At the foot of a conveyor's return the belt swings round a tension wheel, and one removable guard has to close the end and the underside of that corner. Heights count from the top of the base and lengths from the near edge line of the belt's curve: the corner's side plates are 480 mm apart over their outer faces, end at 960 mm, have M6 tapped holes at 940 mm, 44 and 364 mm up, and stand on inward soles that leave 392 mm between them. A base beam lies under the first 51 mm and a base ring crosses at about 570 to 644 mm; the guard above starts 404 mm up, with its sheet between 962 and 963.5 mm. Slats reach out to 913 mm and, with a worn chain, down to 71 mm; one fitter takes the guard off to reach the chain, and 400 a year are built.

End and underside are closed by one bent sheet, so that four screws free the whole corner. It is laser-cut from 1.52 mm S235, bent and powder-coated. At that thickness it weighs about 7 kg, which one fitter can handle.

The upright face lies in the plane of the guard above and ends 2 mm below it, so no edge stands out between them. It clears the slats by 49 mm.

The floor is 388 mm wide and slides between the soles with 2 mm on each side. It reaches in to 25 mm and so lands on the base beam, which closes the rest. The base ring carries it on the way. Slats on a worn chain still pass about 69 mm above it.

Two ears, 40 mm deep, lie outside the side plates and take two M6 screws each. Floor and ears all run back from the face, so the cover pulls straight out like a drawer.

CAD program (build123d, mm):

```python
"""Corner cover. It closes the end of the corner up to the guard above, and all its underside.
z counts from the underside of the base, 76.2 below its top; y from the edge line of the belt's curve; x from the middle between the side plates."""

from math import acos, sin, tan
from build123d import *

GA16 = 1.52
HEAVY_BEND_R = 8  # inside radius of bends in plate over 6
CLEAR = {6: 6.6, 8: 9, 10: 11, 12: 13.5, 14: 14.5, 16: 18}
BASE_H = 76.2
PAN_START_Y = 25
PAN_PLAY = 2
FRAME_X = 240
FLANGE_X = 196
CHANNEL_BACK_Y = 962
CHANNEL_Z = (480, 2466, 3239)
COVER_EAR, COVER_SCREWS_AT = 40, ((940, 120), (940, 440))
X, Y, Z = Vector(1, 0, 0), Vector(0, 1, 0), Vector(0, 0, 1)
SIDES = (-1, 1)
UP = (Align.CENTER, Align.CENTER, Align.MIN)
CUT = Mode.SUBTRACT


def facing(point, way):
    """A place whose z points that way: a screw's head, a nut's free face."""
    way = Vector(way)
    return Plane(point, x_dir=X if abs(way.X) < 1e-9 else Z.cross(way), z_dir=way).location


CORNER_TOP = CHANNEL_Z[0] - 2


def cover_screws(side):
    return [facing((side * (FRAME_X + GA16), y, z), side * X) for y, z in COVER_SCREWS_AT]


def outline(points):
    """A face through corners (u, v) or rounded corners (u, v, radius)."""
    corners, runs = [Vector(*p[:2]) for p in points], []
    for k, p in enumerate(points):
        here = corners[k]
        if len(p) == 2:
            runs.append([here])
            continue
        back, on = (corners[k - 1] - here).normalized(), (corners[(k + 1) % len(points)] - here).normalized()
        half = acos(back.dot(on)) / 2
        runs.append([here + back * (p[2] / tan(half)), here + (back + on).normalized() * (p[2] / sin(half) - p[2]), here + on * (p[2] / tan(half))])
    edges = []
    for run, following in zip(runs, runs[1:] + runs[:1]):
        if len(run) == 3:
            edges.append(Edge.make_three_point_arc(*run))
        if (run[-1] - following[0]).length > 1e-6:
            edges.append(Edge.make_line(run[-1], following[0]))
    return Face(Wire(edges))


def rect(u0, u1, v0, v1, radius=0):
    return [(u, v, radius) if radius else (u, v) for u, v in ((u0, v0), (u1, v0), (u1, v1), (u0, v1))]


def bend_radius(t):
    return t if t < 6 else HEAVY_BEND_R


def bent(line, t):
    """Corners of a sheet's section along its middle line; a bend has the usual inside radius unless its point gives one."""
    points = [Vector(*p[:2]) for p in line]
    ways = [(b - a).normalized() for a, b in zip(points, points[1:])]
    faces = {1: [], -1: []}
    for given, point, before, after in zip(line, points, ways[:1] + ways, ways + ways[-1:]):
        across, turn = Z.cross(before + after) / (1 + before.dot(after)), before.cross(after).Z
        for side, face in faces.items():
            corner = point + across * (side * t / 2)
            radius = (given[2] if len(given) == 3 else bend_radius(t)) + t * (turn * side < 0)
            face.append((corner.X, corner.Y, radius) if abs(turn) > 1e-6 else (corner.X, corner.Y))
    return faces[1] + faces[-1][::-1]


def prism(axis, points, start, end, mode=Mode.ADD):
    """Extrudes an outline along an axis; it is given in (y, z) for "x", (x, z) for "y" and (x, y) for "z"."""
    plane, way = {"x": (Plane.YZ, X), "y": (Plane.XZ, Y), "z": (Plane.XY, Z)}[axis]
    extrude(Pos(way * start) * (plane * outline(points)), abs(end - start), dir=way * (end - start), mode=mode)


def boss(places, d, height, mode=Mode.ADD):
    with Locations(*places):
        Cylinder(d / 2, height, align=UP, mode=mode)


def drill(places, d, depth=20):
    """Holes under the heads of screws."""
    boss([p * Pos(0, 0, -depth) for p in places], d, depth + 1, CUT)


def flange(start, end, out, turn, t, reach):
    """A flange bent square to a sheet. start to end is the outside corner line, out the way the sheet was heading,
    turn the way the flange goes, reach its outside length. The flat ends t and the bend's radius short of the line."""
    start, end = Vector(start), Vector(end)
    section = outline(bent([(-t - bend_radius(t), t / 2), (-t / 2, t / 2), (-t / 2, reach)], t))
    extrude(Plane(start, x_dir=out, z_dir=Vector(out).cross(turn)) * section, (end - start).length, dir=end - start)


back, x, short = CHANNEL_BACK_Y + GA16, FRAME_X + GA16, 2 * GA16
with BuildPart() as p:
    prism("y", rect(short - x, x - short, BASE_H + short, CORNER_TOP), CHANNEL_BACK_Y, back)
    flange((PAN_PLAY - FLANGE_X, back, BASE_H), (FLANGE_X - PAN_PLAY, back, BASE_H), -Z, -Y, GA16, back - PAN_START_Y)
    for s in SIDES:
        flange((s * x, back, BASE_H + 4 * short), (s * x, back, CORNER_TOP - short), s * X, -Y, GA16, COVER_EAR)
        drill(cover_screws(s), CLEAR[6], 5)

result = p.part
```
